A geared motor turns a lid whose hinge runs in its own two bearings. The motor's shaft can't be lined up with them perfectly, so torque must pass through a part that tolerates some offset.

- Shaft: 8 mm, with a key 3 mm wide that stands 5.2 mm from the axis, over the last 8 mm of the shaft.
- The lid's knuckle has a pocket 7 mm deep: a round of 8.8 mm radius about the hinge axis, and from it a slot 8.3 mm wide with a round end, reaching 28.8 mm from the axis.
- Offset between shaft and hinge axis: up to 0.7 mm in any direction.
- Torque: 4 N m at stall, both ways. Travel is about 110 degrees, slow, greased.
- It must slide on from the shaft's end.
- Make 1,000 a year.

If only one point of the part touches the knuckle, an offset does no harm. So the dog is a hub with an arm that ends in a round tip of 4 mm radius, 24 mm from the axis. The tip has 0.15 mm on each side in the slot. The hub, of 8 mm radius, keeps 0.8 mm all round, and the arm is narrowed to 6.4 mm so that it never touches.

At stall the tip carries 4 N m / 24 mm = 167 N. At the hub's edge, 16 mm away, the arm of 6 x 6.4 mm sees 65 MPa. The key is loaded harder: about 890 N on 1.5 x 6 mm, or 99 MPa. Stainless 304 bears both.

A thickness of 6 mm leaves 1 mm in the pocket's depth. The profile is laser-cut; the bore is reamed and the keyway broached for a close fit. The play at the tip lets the lid rock by 0.7 degrees, the price of tolerating offset.

CAD program (CadQuery, mm):

```python
"""Drive dog. Keyed to the gearbox. Only its round tip touches the knuckle, so the shaft may lie 0.7 off the hinge's axis."""

import cadquery as cq

SHAFT_D = 8
KEY = (3, 5.4)
DOG_HUB = 8
DOG_ARM = 24
DOG_TIP = 4
DOG_T = 6

hub = cq.Workplane("XY").circle(DOG_HUB).extrude(DOG_T)
arm = cq.Workplane("XY").center(DOG_ARM / 2, 0).rect(DOG_ARM, 2 * (DOG_TIP - 0.8)).extrude(DOG_T)
tip = cq.Workplane("XY").center(DOG_ARM, 0).circle(DOG_TIP).extrude(DOG_T)
bore = cq.Workplane("XY").circle(SHAFT_D / 2).extrude(DOG_T)
key = cq.Workplane("XY").center(KEY[1] / 2, 0).rect(KEY[1], KEY[0]).extrude(DOG_T)

result = (
    hub.union(arm)
    .union(tip)
    # the two corners where the arm meets the hub
    .edges("|Z")
    .edges(cq.selectors.BoxSelector((DOG_HUB - 1, -DOG_TIP, 0), (DOG_HUB + 1, DOG_TIP, DOG_T)))
    .fillet(1)
    .cut(key)
    .cut(bore)
)
```
